The cargo bay of a flooded underwater vehicle needs a floor round a central drop-through pallet. Dimensions are from the middle of the bay, x aft, y to starboard.

- Pallet: 1,487 x 633 mm, guided to 0.5 mm, its top flush with the floor's. Beams frame its well, their inner faces at x = ±750 and y = ±323.
- Support: fore-and-aft beams 50 mm wide at y = ±348 and ±560, with M6 threads at x = 0, ±450 and ±900.
- Four 34 kg air cylinders on aluminium cradles that join the floor; feet 336 x 20 mm, long side across, at x = ±270 and ±670, y = ±500.
- Under each end, at x = ±865, hangs a 110 mm release with its weight, 61 kg together. It has four M6 threads on an 80 mm circle, at 45 degrees to x.
- The frames are 1,970 mm apart, with 6 mm cables rising 20 mm from each. The hull's inside is at y = ±690.
- Sea water; two a year.

The floor ties many things to one set of beams, so I make it a single laser-cut plate, 8 mm thick, in 5052-H32 that the cradles can be welded to.

It measures 1,890 x 1,340 mm. That leaves 40 mm at each end for the cables and 20 mm to the hull at each side. The 1,500 x 646 mm opening follows the beams' faces and clears the pallet by 6.5 mm all round.

Twenty countersunk M6 holes match the beams. The cylinders' cradles reach across both beams on their side, so the plate there carries little bending.

The end strips are the hard place. Each is 195 mm wide and holds a release at its middle by four countersunk M6 screws. With 595 N over 646 mm, and no help from the end beam, the moment is 96 N m. Less the screw holes, that gives about 54 MPa, against a yield near 190.

The model, in build123d:

```python
"""Cargo floor."""

import math
from collections import namedtuple
from build123d import *

BEAM = 50
WELL_BEAM_Y, SIDE_BEAM_Y = 348, 560
FLOOR_BEAMS = (-SIDE_BEAM_Y, -WELL_BEAM_Y, WELL_BEAM_Y, SIDE_BEAM_Y)
DECK_T = 8
FLOOR_L = 1890
FLOOR_W = 1340
FLOOR_SCREWS = (-900, -450, 0, 450, 900)
WELL_L = 1500
WELL_W = 2 * WELL_BEAM_Y - BEAM
DROP_X = 865
RELEASE_PCD = 80
CLEARANCE = {3: 3.4, 4: 4.5, 5: 5.5, 6: 6.6, 8: 9, 10: 11, 12: 13.5, 16: 17.5, 20: 22}
SUNK_HEAD = 2.24  # ISO 10642, in diameters
Z = Vector(0, 0, 1)


def polar(r, angle):
    return r * math.cos(math.radians(angle)), r * math.sin(math.radians(angle))


def circle(pcd, count, start=0):
    return [polar(pcd / 2, start + 360 * k / count) for k in range(count)]


Drilled = namedtuple("Drilled", "at along d depth tap thread sink ream", defaults=(0, 0, 0, 0))


def sunk(at, along, m, depth):
    return Drilled(Vector(at), Vector(along), CLEARANCE[m], depth, sink=round(SUNK_HEAD * m + 0.05, 1))


def drill(holes):
    """Cuts these holes in the part that is being built."""
    cutters = []
    for h in holes:
        above = 0.05 + h.d / 12  # the cut starts a little above the plate's face
        steps = [(h.sink / 2, -above), (h.sink / 2, 0), (h.d / 2, (h.sink - h.d) / 2)] if h.sink else [((h.tap or h.ream or h.d) / 2, -above)]
        steps += [(h.tap / 2, h.thread), (h.d / 2, h.thread)] if h.tap and h.depth > h.thread else []
        steps += [(steps[-1][0], h.depth), (0, h.depth), (0, -above)]
        section = Face(Wire.make_polygon([(r, 0, z) for r, z in steps]))
        cutters.append(Plane(h.at, z_dir=h.along).location * Solid.revolve(section, 360, Axis.Z))
    add(cutters, mode=Mode.SUBTRACT)


def floor_holes(stations=FLOOR_SCREWS, beams=FLOOR_BEAMS):
    return [sunk((x, y, 0), -Z, 6, DECK_T + 3) for x in stations for y in beams]


def cargo_floor_holes():
    return floor_holes() + [sunk((side * DROP_X + x, y, 0), -Z, 6, DECK_T + 3) for side in (-1, 1) for x, y in circle(RELEASE_PCD, 4, 45)]


with BuildPart() as floor:
    with BuildSketch():
        RectangleRounded(FLOOR_L, FLOOR_W, 20)
        RectangleRounded(WELL_L, WELL_W, 10, mode=Mode.SUBTRACT)
    extrude(amount=-DECK_T)
    drill(cargo_floor_holes())

result = floor.part
```
